- Sits on the end of a shift drum: a pawl turns it, a sprung roller holds it.
- Datum: the drum's end face and axis. The drum has a 21 mm bore, 4 mm deep, with an M6 thread in its floor, and a 4 mm dowel pin at 6.9 mm radius that stands 2.3 mm proud.
- Pawl: pulls round 4.4 mm pins at 15.5 mm radius, between 0 and 6.9 mm, 60° per stroke.
- Roller: 16 mm diameter, from 6.4 to 11.4 mm; its centre is 23.8 mm off the axis in gear.
- Six gears at 60°, shifting up anticlockwise; neutral halfway between first and second. In first, the dowel is 210° anticlockwise from the roller.
- Drum torque up to 7 N m. Oiled. 40,000 a year.

Pins, star and spigot lie on stacked levels without undercuts, which suits pressing and sintering in one piece. The dowel hole is reamed, the part hardened, and the spigot ground to 20.97 mm so that it centres in the drum.

The six pins stand under the star's lobes, which tie their outer ends, and a narrow web joins each to the hub. The pawl pulls with 7 / 0.0155 = 450 N. The dowel carries that torque, at 7 / 0.0069 = 1.0 kN.

The star is 40.4 mm over the lobes and 15.3 mm in radius at the valleys. A valley is rounded at 5 mm, tighter than the roller, so the roller rests on both flanks, 0.5 mm off the floor, and centres the drum without play. Neutral is a notch in one lobe. Its floor lies 1.5 mm below the lobe's full height, but only 0.6 mm below the rounded edges left beside it, and that is all the roller climbs. A recess of 19 mm sinks the bolt's head.

The model, in FreeCAD:

```python
"""Star cam. Its spigot centres it in the drum, whose end face lies at z = 14.1; z points away from the drum."""

from math import acos, atan2, cos, degrees, radians, sin
import FreeCAD as App
import Part
from FreeCAD import Vector


def polar(radius, angle):
    return Vector(radius * cos(radians(angle)), radius * sin(radians(angle)), 0)


def heading(way):
    return degrees(atan2(way.y, way.x))


ROLLER = (5, 16, 5, 20.5)
RUN = 0.05
SCREW_HOLE = 6.6
DRUM_TOP = 14.1
INDEX = 60
STAR_TIP, STAR_LOBE, STAR_VALLEY, STAR_ROOT, STAR_Z, DETENT_WAY = 20.2, 5, 5, 15.3, (21, 25.5), 43
STAR_RECESS = 19
STAR_FLOOR = 17
NOTCH = 1.5
STAR_PIN = 4
STAR_PIN_PITCH = 6.9
STAR_PIN_WAY = 253
STAR_SPIGOT = 21
SPIGOT_PLAY = 0.03
SPIGOT_Z = 10.4
STAR_HUB = 12
PAWL_PIN = 4.4
PAWL_PITCH = 15.5


def belt(wheels, z):
    """The face at height z within a belt that runs anticlockwise round wheels (x, y, radius); a negative radius makes a hollow."""
    following_wheels = wheels[1:] + wheels[:1]
    runs = []
    for (x0, y0, r0), (x1, y1, r1) in zip(wheels, following_wheels):
        way = Vector(x1 - x0, y1 - y0, 0)
        out = heading(way) - degrees(acos((r0 - r1) / way.Length))
        runs.append((Vector(x0, y0, z) + polar(r0, out), Vector(x1, y1, z) + polar(r1, out), out))
    edges = []
    for (start, end, out), (following, _, next_out), (x, y, r) in zip(runs, runs[1:] + runs[:1], following_wheels):
        # the belt turns anticlockwise round a wheel and clockwise in a hollow
        turn = (next_out - out) % (360 if r > 0 else -360)
        middle = Vector(x, y, z) + polar(r, out + turn / 2)
        edges.append(Part.LineSegment(start, end).toShape())
        edges.append(Part.Arc(end, middle, following).toShape())
    return Part.Face(Part.Wire(edges))


def wheel(centre, radius):
    return (centre.x, centre.y, radius)


def star_plate():
    wheels = [wheel(polar(pitch, DETENT_WAY + k * INDEX + turn), r) for k in range(6)
              for pitch, turn, r in ((STAR_ROOT + STAR_VALLEY, 0, -STAR_VALLEY), (STAR_TIP - STAR_LOBE, INDEX / 2, STAR_LOBE))]
    height = STAR_Z[1] - STAR_Z[0]
    centre = polar(STAR_TIP - NOTCH + ROLLER[1] / 2, DETENT_WAY - INDEX / 2)
    neutral = Part.makeCylinder(ROLLER[1] / 2, height, centre + Vector(0, 0, STAR_Z[0]))
    tip = polar(STAR_TIP, DETENT_WAY - INDEX / 2) + Vector(0, 0, sum(STAR_Z) / 2)
    plate = belt(wheels, STAR_Z[0]).extrude(Vector(0, 0, height)).cut(neutral)
    upright = [edge for edge in plate.Edges if edge.BoundBox.ZLength > height / 2]
    upright.sort(key=lambda edge: (edge.CenterOfMass - tip).Length)
    return plate.makeFillet(1, upright[:2])


def star_hub():
    """Six round pins for the pawl, each tied to the hub by a narrow web"""
    wheels = ((0, 0, STAR_HUB), (13.6, -13, -1.5), (PAWL_PITCH, 0, PAWL_PIN / 2), (13.6, 13, -1.5))
    outline = [wheel(polar(pitch, DETENT_WAY + (k + 0.5) * INDEX + turn), r) for k in range(6) for pitch, turn, r in wheels]
    return belt(outline, DRUM_TOP).extrude(Vector(0, 0, STAR_Z[0] - DRUM_TOP))


def star_recess():
    r, top = STAR_RECESS / 2, STAR_Z[1]
    bore = Part.makeCylinder(r, top - 0.5 - STAR_FLOOR, Vector(0, 0, STAR_FLOOR))
    mouth = Part.makeCone(r + 0.2, r + 0.7, 0.5, Vector(0, 0, top - 0.5))
    return bore.fuse(mouth)


def hole(diameter, centre):
    return Part.makeCylinder(diameter / 2, STAR_Z[1] - SPIGOT_Z, centre + Vector(0, 0, SPIGOT_Z))


spigot = Part.makeCylinder((STAR_SPIGOT - SPIGOT_PLAY) / 2, DRUM_TOP - SPIGOT_Z, Vector(0, 0, SPIGOT_Z))
star = spigot.fuse(star_hub()).fuse(star_plate()).cut(star_recess())

result = (
    star.cut(hole(SCREW_HOLE, Vector(0, 0, 0)))
    .cut(hole(STAR_PIN + RUN, polar(STAR_PIN_PITCH, STAR_PIN_WAY)))
    .removeSplitter()
)
Part.show(result)
```
